Track pull must go into the hull and not into the reducer. Design the housing that carries the sprocket's shaft; zero is the hull's outer face, outward positive.

- Hull wall: -8 to 0, hole 88.3 mm, with six 9 mm holes on a 112 mm circle.
- Reducer, inside the wall: a bore of 88.1 mm from -39.5 to -8, and M8 threads behind the wall's six holes. A 71.8 mm lip on it reaches to -37.2.
- Shaft: 35 mm, in two 35 x 72 x 17 bearings at -37 to -20 and 8 to 25.
- Shaft seal: 35 x 55 x 8, at 29 to 37.
- Sprocket hub: starts at 75.

The track pulls at 110 mm with up to 4.0 kN, which loads the outer bearing with 12 kN and the inner with 8 kN. The outside is hosed down and runs in mud. Two a robot.

Both bearings must line up with each other and with the reducer, so one turned piece of C45 holds them. An 88 mm pilot reaches through the wall into the reducer's bore and centres both.

The bearing bore is straight, 71.99 mm from -39 to 25, so both seats are cut in one chucking. A step to 62 mm at its outer end stops the outer bearing; the reducer's lip stops the inner one. The wall round the bearings is 8 mm thick.

The seal sits beyond the step in its own 55 mm bore, and the housing ends at 37 mm, well short of the sprocket.

Outside the hull is a flange, 130 mm across and 10 thick. Track pull tips it with 4.0 kN × 110 mm = 440 N m. On the 112 mm circle that is about 440 / (3 × 0.056) = 2.6 kN on the worst of six M8 bolts, which pass through flange and wall into the reducer. The flange is bedded on the wall in sealant, to keep the hose's water out of the hull. The bolts are set with thread lock, but that sits in the reducer, and water in their holes would get into the hull before it, between wall and reducer. So their heads must be bedded in sealant too.

The model, in build123d:

```python
"""Drive housing. Two 6207 bearings and a 35 x 55 x 8 shaft seal.

z is the distance from the robot's middle; the hull's outer face, the brief's zero, is at z = 235.
"""

import math
from build123d import *

SUBTRACT = Mode.SUBTRACT
CLEAR = {3: 3.4, 4: 4.5, 5: 5.5, 6: 6.6, 8: 9, 10: 11, 12: 13, 16: 17}


def polar(radius, angle, about=(0, 0)):
    return about[0] + radius * math.cos(math.radians(angle)), about[1] + radius * math.sin(math.radians(angle))


def ring_of(circle, count, first=0):
    return [polar(circle / 2, first + 360 * k / count) for k in range(count)]


HULL_W = 470
HULL_X = HULL_W / 2
DRIVE_SEAT = 71.99  # a K7 seat for bearings 6207
HOUSING_X, HOUSING_PILOT, HOUSING_FLANGE, HOUSING_PCD = 196, 88, 130, 112


def contour(points, plane=Plane.XY):
    """A closed outline; a third number rounds that corner."""
    with BuildSketch(plane) as sketch:
        Polygon(*(p[:2] for p in points), align=None)
        for radius in {p[2] for p in points if len(p) > 2}:
            spots = [p[:2] for p in points if p[2:] == (radius,)]
            fillet([v for v in sketch.vertices() if any(math.dist(tuple(v)[:2], p) < 1e-4 for p in spots)], radius)
    return sketch.sketch


def section(*points):
    """The half section of a turned piece, as (diameter, z); a third number chamfers that corner."""
    spots, out = [Vector(p[0] / 2, p[1]) for p in points], []
    for k, p in enumerate(points):
        near = (spots[k - 1], spots[(k + 1) % len(spots)])
        out += [spots[k] + (q - spots[k]).normalized() * p[2] for q in near] if len(p) > 2 else [spots[k]]
    return contour([(v.X, v.Y) for v in out], Plane.XZ)


def discs(spots, d, plane=Plane.XY):
    with BuildSketch(plane) as sketch:
        with Locations(*spots):
            Circle(d / 2)
    return sketch.sketch


DRIVE_RACES = (198, 243)

seat = DRIVE_RACES[1] + 17
with BuildPart() as housing:
    revolve(section((DRIVE_SEAT, HOUSING_X, 1), (HOUSING_PILOT, HOUSING_X, 1), (HOUSING_PILOT, HULL_X), (HOUSING_FLANGE, HULL_X, 0.5), (HOUSING_FLANGE, HULL_X + 10, 1), (HOUSING_PILOT, HULL_X + 10),
                    (HOUSING_PILOT, seat + 12, 2), (55, seat + 12, 1), (55, seat + 2), (62, seat + 2), (62, seat), (DRIVE_SEAT, seat)), Axis.Z)
    extrude(discs(ring_of(HOUSING_PCD, 6), CLEAR[8], Plane.XY.offset(HULL_X)), 10, mode=SUBTRACT)

result = housing.part
```
